The last gear in a toy's gearbox is also half of its slip clutch. If a child holds the wheels, it must slip on its shaft smoothly and without harm.

- It rides loose on a 2 mm steel shaft.
- Below it, at height 0, a nylon disc fixed to the shaft offers a raised friction ring, radius 6.3 to 7.5 mm.
- A spring, 4.4 mm outside, presses it down with 20 N.
- It is driven by a nylon pinion: module 0.7, 10 teeth, shift +0.3, axis 12.25 away, from height -0.2 to 3.6.
- Over that pinion sits a larger wheel, which sweeps across this gear at height 3.6.
- Ratio to the pinion: 2.5:1.
- The clutch slips at about 38 mN m. No grease may be used on it or on these teeth.

Yearly need: 100,000.

Running dry against nylon decides the material: acetal slides on nylon without grease and with steady friction, where nylon on nylon would tend to stick and squeal. The gear is injection moulded.

The ratio gives 25 teeth of module 0.7. A shift of -0.3 balances the pinion's and keeps the 12.25 mm centre distance. The tooth roots lie at 7.67 mm radius, just outside the friction ring, so the ring bears on an unbroken flat face. Its pressure is 20 N over 52 mm², or 0.4 MPa.

At 3 mm thick the gear stays 0.6 mm below the wheel that sweeps over it. At slip the teeth carry 38 / 8.75 = 4.3 N. If one tooth takes it near the tip, 1.45 mm above a root 1.01 mm thick, that is 6 x 4.3 x 1.45 / (3 x 1.01²), about 12 MPa, well below acetal's strength of about 60. Both faces are plain, one for the clutch and one for the spring. A 2.2 mm bore lets it turn on the shaft.

The part in FreeCAD (millimetres):

```python
"""Output gear."""

import math
import FreeCAD as App
import Part
from FreeCAD import Vector

RUN_D = 2.2
BACKLASH = 0.05
OUTPUT = (0.7, 25, -0.3)
GEAR_W = 3


def involute(angle):
    return math.tan(angle) - angle


def half_tooth(gear, radius):
    """Half the angle that a 20 degree involute tooth takes up at a radius, and its pressure angle there."""
    module, teeth, shift = gear
    standard = math.radians(20)
    angle = math.acos(min(module * teeth / 2 * math.cos(standard) / radius, 1))
    return (math.pi / 2 + 2 * shift * math.tan(standard) - BACKLASH / module) / teeth + involute(standard) - involute(angle), angle


def tip_radius(gear):
    module, teeth, shift = gear
    return module * (teeth / 2 + min(1 + shift, 1.15))


def spur(gear, z, width, turn=0.0):
    """A spur gear about z, with a tooth at the angle turn."""
    module, teeth, shift = gear
    pitch = module * teeth / 2
    root, tip = pitch - module * (1.25 - shift), tip_radius(gear)
    base = max(pitch * math.cos(math.radians(20)), root + 0.02)

    def at(r, s, n):
        angle = math.radians(turn + 360 * n / teeth) + s * half_tooth(gear, max(r, base))[0]
        return Vector(r * math.cos(angle), r * math.sin(angle), z)

    edges = []
    for k in range(teeth):
        rise = [at(r, -1, k) for r in (base, (base + tip) / 2, tip)]
        fall = [at(r, 1, k) for r in (tip, (base + tip) / 2, base)]
        edges += [
            Part.LineSegment(at(root, -1, k), rise[0]).toShape(),
            Part.Arc(*rise).toShape(),
            Part.LineSegment(rise[2], fall[0]).toShape(),
            Part.Arc(*fall).toShape(),
            Part.LineSegment(fall[2], at(root, 1, k)).toShape(),
            Part.LineSegment(at(root, 1, k), at(root, -1, (k + 1) % teeth)).toShape(),
        ]
    return Part.Face(Part.Wire(edges)).extrude(Vector(0, 0, width))


def bore(d, start, end, lead_in=0.25):
    cone = Part.makeCone(d / 2 + lead_in, d / 2, lead_in, Vector(0, 0, start))
    return cone.fuse(Part.makeCylinder(d / 2, end - start - lead_in, Vector(0, 0, start + lead_in)))


gear = spur(OUTPUT, 0, GEAR_W)
gear = gear.cut(bore(RUN_D, 0, GEAR_W))

result = gear
Part.show(result)
```
